This frame of a closed, fanless servo motor, needed 4,000 times a year, joins two end shields and gives off about 150 W. From the mounting face, the front shield's 98 mm pilot seats at 10 and the rear one's 104 mm pilot at 210, both 5 long, each shield with four M6 screws at ±51 by ±33 mm from the axis; between them a 100.1 mm steel stator, coaxial within 0.03, enters from the rear to stand from 54 to 174, reacts 19.8 N m and has rim pockets on one flank for 4 mm dog points, at 61.5 and 71.5, 0.7 above and below centre. Leads behind it reach radius 50.5 and rise into a connector foot on top, centred at 187 with four M3 screws on a 32 mm square, while 13 mm bolt heads on a 130 mm circle, at 45 degrees, need access from behind. Inside the foot of the connector's elbow, an M4 screw on the centreline at 176 earths the frame. A rating plate covers the dog-point screws on their flank, centred at 60 and at axis height, on two 2 mm grooved pins 69 mm apart.

The section is constant apart from its bores, so I extrude it in 6063-T6 and saw it to 200 mm. A cross with 75 mm arms leaves the corners open and clears the bolt heads by about 2 mm. Each face has four cooling grooves, 5 mm deep, and two open 5 mm ports; the four ports in line with the shield screws are tapped M6 for 20 mm at each end, without drilling.

The extruded bore of 96 mm leaves stock for one chucking, which keeps pilots and stator seat coaxial. The seat is 100 mm, so the stator has 0.1 mm of interference and passes heat well. It stops on a 1 mm shoulder at 54. Since heat loosens that fit, two M6 threads in the flank take dog-point screws into the rim pockets.

Behind the stator the bore opens to 102 mm for the leads, which leave by a 22 x 20 mm window.

The model, in FreeCAD:

```python
"""Housing."""

from math import radians, sin, sqrt, tan
import FreeCAD as App
import Part
from FreeCAD import Vector

LEAD_IN = 0.5
PITCH = {2.5: 0.45, 3: 0.5, 4: 0.7, 5: 0.8, 6: 1}
CAST_DRAFT = 2
FRAME = 115
FLANGE_T = 10
FRONT_PILOT_D = 98
REAR_PILOT_D = 104
PILOT_L = 5
HOUSING_L = 200
REAR_AT = FLANGE_T + HOUSING_L
ARM_W, ARM_ROOT_R, FIN_R = 75, 8, 0.6
GROOVES, GROOVE_W, GROOVE_DEPTH = (21, 26.8), 3.4, 5  # from the middle of each face
PORT_X, PORT_Y, PORT_D = 51, 33, 5  # open screw ports, tapped M6
PORT_THREAD = 20
LEAD_BORE_D = 102
WINDOW_AT, WINDOW_L, WINDOW_W, WINDOW_R = 192, 22, 20, 4.5
EARTH_AT, EARTH_SCREW = 176, (4, 8)  # under the elbow, ahead of the window
PLATE_AT = 60
RIVET_PITCH = 69
RIVET_D = 2
RIVET_L = 4
ELBOW_AT = 187
FOOT_PITCH = 32
FOOT_THREAD = (3, 5.5)
SLOTS = 18
SLOT_PITCH = 360 / SLOTS
STATOR_D = 100
STACK_AT = 54
STACK_L = 120
STACK_END = STACK_AT + STACK_L
SKEW = SLOT_PITCH
PACK_L = 5
LOCK_PACKS = (1, 3)
LOCK_SCREW = (6, 8)
LOCKS_AT = [STACK_AT + (pack + 0.5) * PACK_L for pack in LOCK_PACKS]
LOCKS_MIDDLE = sum(LOCKS_AT) / len(LOCKS_AT)
LOCKS = [(at, STATOR_D / 2 * sin(radians(SKEW * (LOCKS_MIDDLE - at) / STACK_L))) for at in LOCKS_AT]
X, Y, Z = Vector(1, 0, 0), Vector(0, 1, 0), Vector(0, 0, 1)


def lean(depth, angle=CAST_DRAFT):
    """What a drafted wall gains over its depth."""
    return depth * tan(radians(angle))


def half_section(corners):
    """The face (radius, z) that a round piece is revolved from."""
    points = [Vector(r, 0, z) for r, z in corners]
    return Part.Face(Part.makePolygon(points + points[:1]))


def tap_drill_depth(size, depth):
    return depth + 3 * PITCH[size]


def tapped_hole(size, depth):
    """A blind tapped hole that runs down from the origin: thread, tap drill and drill point."""
    core, drilled = (size - PITCH[size]) / 2, tap_drill_depth(size, depth)
    return half_section([(0, 0), (size / 2, 0), (size / 2, -depth), (core, -depth), (core, -drilled),
                         (0, -drilled - lean(core, 20))]).revolve(Vector(), Z, 360)


def channel(x, y, radius):
    """A channel, GROOVE_W wide, from the +x face to a round bottom centred on (x, y)."""
    half = GROOVE_W / 2
    neck, mouth = x + sqrt(radius ** 2 - half ** 2), FRAME / 2 + 1
    a, b = Vector(neck, y + half, FLANGE_T), Vector(neck, y - half, FLANGE_T)
    c, d = Vector(mouth, y - half, FLANGE_T), Vector(mouth, y + half, FLANGE_T)
    bottom = Part.Arc(a, Vector(x - radius, y, FLANGE_T), b).toShape()
    wire = Part.Wire([bottom, Part.makeLine(b, c), Part.makeLine(c, d), Part.makeLine(d, a)])
    return Part.Face(wire).extrude(Vector(0, 0, HOUSING_L))


def housing_profile():
    """The extruded profile: a cross whose four faces each have four cooling grooves and two screw ports."""
    one_face = [channel(FRAME / 2 - GROOVE_DEPTH + GROOVE_W / 2, side * y, GROOVE_W / 2)
                for y in GROOVES for side in (1, -1)]
    one_face += [channel(PORT_X, side * PORT_Y, PORT_D / 2) for side in (1, -1)]
    cross = Part.makeBox(FRAME, ARM_W, HOUSING_L, Vector(-FRAME / 2, -ARM_W / 2, FLANGE_T))
    cross = cross.fuse(Part.makeBox(ARM_W, FRAME, HOUSING_L, Vector(-ARM_W / 2, -FRAME / 2, FLANGE_T)))
    body = cross.removeSplitter().cut([c.rotated(Vector(), Z, angle) for angle in (0, 90, 180, 270) for c in one_face])

    def long_edges(shape):
        for e in shape.Edges:
            if e.Length > HOUSING_L - 0.01:
                yield e, abs(e.CenterOfMass.x), abs(e.CenterOfMass.y)

    tips = [e for e, x, y in long_edges(body) if max(x, y) > FRAME / 2 - 0.01]
    body = body.makeFillet(FIN_R, tips)
    roots = [e for e, x, y in long_edges(body) if abs(x - ARM_W / 2) < 0.01 and abs(y - ARM_W / 2) < 0.01]
    return body.makeFillet(ARM_ROOT_R, roots)


HOUSING_BORE_PROFILE = [
    (REAR_PILOT_D / 2 + LEAD_IN, REAR_AT), (REAR_PILOT_D / 2, REAR_AT - 2 * LEAD_IN), (REAR_PILOT_D / 2, REAR_AT - PILOT_L - 0.2),
    (LEAD_BORE_D / 2, REAR_AT - PILOT_L - 0.2), (LEAD_BORE_D / 2, STACK_END + 3), (STATOR_D / 2, STACK_END + 1),
    (STATOR_D / 2, STACK_AT), (FRONT_PILOT_D / 2, STACK_AT), (FRONT_PILOT_D / 2, FLANGE_T + 2 * LEAD_IN),
    (FRONT_PILOT_D / 2 + LEAD_IN, FLANGE_T)]

housing = housing_profile()
bore = half_section([(0, REAR_AT), *HOUSING_BORE_PROFILE, (0, FLANGE_T)]).revolve(Vector(), Z, 360)
housing = housing.cut(bore)

cuts = []
for z in (FLANGE_T, REAR_AT - PORT_THREAD):
    for y in (PORT_Y, -PORT_Y):
        thread = Part.makeCylinder(6 / 2, PORT_THREAD, Vector(PORT_X, y, z))
        cuts += [thread, thread.rotated(Vector(), Z, 180)]

window = Part.makeBox(WINDOW_W, FRAME / 4, WINDOW_L, Vector(-WINDOW_W / 2, FRAME / 4, WINDOW_AT - WINDOW_L / 2))
cuts.append(window.makeFillet(WINDOW_R, [e for e in window.Edges if abs(e.Length - FRAME / 4) < 0.01]))

foot_hole = tapped_hole(*FOOT_THREAD).rotated(Vector(), X, -90)
for x in (-FOOT_PITCH / 2, FOOT_PITCH / 2):
    for z in (ELBOW_AT - FOOT_PITCH / 2, ELBOW_AT + FOOT_PITCH / 2):
        cuts.append(foot_hole.translated(Vector(x, FRAME / 2, z)))

for z in (PLATE_AT - RIVET_PITCH / 2, PLATE_AT + RIVET_PITCH / 2):
    cuts.append(Part.makeCylinder(RIVET_D / 2, RIVET_L, Vector(-FRAME / 2, 0, z), X))

# Threads for the stator's lock screws and for the earth screw
for at, height in LOCKS:
    cuts.append(Part.makeCylinder(LOCK_SCREW[0] / 2, FRAME / 4, Vector(-FRAME / 2, height, at), X))
cuts.append(Part.makeCylinder(EARTH_SCREW[0] / 2, FRAME / 4, Vector(0, FRAME / 2, EARTH_AT), -Y))

result = housing.cut(cuts)
Part.show(result)
```
